- Hand lever that lifts and lowers the reversing link of a classroom engine; 400 a year.
- Datum: pivot axis and the face of its fixed 22 mm boss. The pivot is 9.95 mm across.
- A 20 mm disc spring presses the lever on the boss with 250 N. The thickness there must be 5.4 mm, or the force changes.
- Swing: 20 degrees each side of upright, between fixed stops 54 to 63 mm above the pivot, set for a 14 mm width.
- A link is pinned 68 mm from the pivot, 98 degrees anticlockwise from the grip, seen from the front. Its screw has an M4 thread, 6 mm long.
- An M5 ball plunger, 100 mm above the pivot, runs on a fixed track 1.1 mm in front of the boss's face.
- Height over the pivot: up to 180 mm.
- Hand load: 100 N in any direction. Shifting: under 15 N.

Grip, hub and side arm lie in one plane, so the lever is a bell crank laser-cut from a single 6 mm S355 sheet. That thickness also holds the whole M4 thread and carries the plunger.

Sheet thickness varies, and the spring's force would vary with it. So the hub is milled to 5.4 mm over a 30 mm circle. The rest stands 0.6 mm in front of the boss's face, 0.5 mm clear of the track.

The lever is 152 mm tall. Friction of about 0.65 N·m then takes some 5 N at a grip 134 mm up, before the plunger's click.

The worst load is a push away from the boss at the tip: 100 × 137 / 68 = 200 MPa beside the hub, against 355 MPa. The shank is 14 mm wide to suit the stops. The grip is rounded, with 1.5 mm edges in front and four grooves 0.5 mm deep. The lever is painted.

CAD program (FreeCAD, mm):

```python
"""Reversing lever. Upright, in mid gear.

The pivot's axis is x = y = 0. z points to the front, from the back face, where the spring sits; the boss's face is at z = HUB_T.
"""

from math import acos, cos, degrees, radians, sin

import FreeCAD as App
import Part
from FreeCAD import Vector

THICK_SHEET = 6
DETENT_R = 100
LEVER_L, LEVER_W, LEVER_HUB, GRIP_RIBS = 152, 14, 14, (93, 109, 114, 119)
GRIP, RIB_CUTTER, RIB_DEPTH, LEVER_EDGE = [(5.2, 124), (4.9, 134)], 3, 0.5, 1.5
LEVER_ARM, ARM_DROP, LEVER_PIN_D = 68, 8, 10
HUB_T, HUB_SEAT_D = 5.4, 30  # milled to size, so the spring's set doesn't follow the sheet's thickness
EYE = 12
PLUNGER_D = 5


def polar(length, angle, centre=Vector(0, 0, 0)):
    return centre + Vector(length * cos(radians(angle)), length * sin(radians(angle)), 0)


def tangent_arcs(start, tangent, points):
    """Arcs through the points, each tangent to the one before; tangent is a unit vector."""
    arcs = []
    for x, y in points:
        end = Vector(x, y, 0)
        chord = end - start
        direction = Vector(chord).normalize()
        bisector = tangent + direction
        middle = start + bisector * (chord.Length / bisector.Length**2)
        arcs.append(Part.Arc(start, middle, end).toShape())
        tangent = direction * (2 * tangent.dot(direction)) - tangent
        start = end
    return arcs


def nearest_edge(shape, point):
    return min(shape.Edges, key=lambda edge: edge.CenterOfMass.distanceToPoint(point))


ARM_END = polar(LEVER_ARM, 180 + ARM_DROP)

grip_start = Vector(LEVER_W / 2, GRIP_RIBS[2], 0)
side = Part.makePolygon([Vector(0, 0, 0), Vector(LEVER_W / 2, 0, 0), grip_start]).Edges
side += tangent_arcs(grip_start, Vector(0, 1, 0), GRIP + [(0, LEVER_L)])
other_side = [edge.mirror(Vector(0, 0, 0), Vector(1, 0, 0)) for edge in reversed(side)]
outline = Part.Wire(side + other_side)
shank = Part.Face(outline).extrude(Vector(0, 0, THICK_SHEET))
shank = shank.makeFillet(2, [nearest_edge(shank, Vector(0, LEVER_L, THICK_SHEET / 2))])

# hub and eye, joined by their common tangents
lean = degrees(acos((LEVER_HUB - EYE / 2) / LEVER_ARM))
left, right = 180 + ARM_DROP - lean, 180 + ARM_DROP + lean
hub_left, hub_right = polar(LEVER_HUB, left), polar(LEVER_HUB, right)
eye_left, eye_right = polar(EYE / 2, left, ARM_END), polar(EYE / 2, right, ARM_END)
outline = Part.Wire(
    [
        Part.LineSegment(hub_left, eye_left).toShape(),
        Part.Arc(eye_left, polar(EYE / 2, 180 + ARM_DROP, ARM_END), eye_right).toShape(),
        Part.LineSegment(eye_right, hub_right).toShape(),
        Part.Arc(hub_right, polar(LEVER_HUB, ARM_DROP), hub_left).toShape(),
    ]
)
arm = Part.Face(outline).extrude(Vector(0, 0, THICK_SHEET))

lever = shank.fuse(arm).removeSplitter()
lever = lever.makeFillet(
    4,
    [nearest_edge(lever, Vector(x, LEVER_HUB, THICK_SHEET / 2)) for x in (-LEVER_W / 2, LEVER_W / 2)],
)
front = max(lever.Faces, key=lambda face: face.CenterOfMass.z)
lever = lever.makeFillet(LEVER_EDGE, front.Edges)

hub_seat = Part.makeCylinder(HUB_SEAT_D / 2, THICK_SHEET, Vector(0, 0, HUB_T))
holes = [
    Part.makeCylinder(LEVER_PIN_D / 2, THICK_SHEET),
    Part.makeCylinder(4 / 2, THICK_SHEET, ARM_END),
    Part.makeCylinder(PLUNGER_D / 2, THICK_SHEET, Vector(0, DETENT_R, 0)),
]
ribs = [
    Part.makeCylinder(
        RIB_CUTTER / 2,
        2 * LEVER_W,
        Vector(-LEVER_W, y, THICK_SHEET + RIB_CUTTER / 2 - RIB_DEPTH),
        Vector(1, 0, 0),
    )
    for y in GRIP_RIBS
]

result = lever.cut(hub_seat).cut(holes).cut(ribs)
Part.show(result)
```
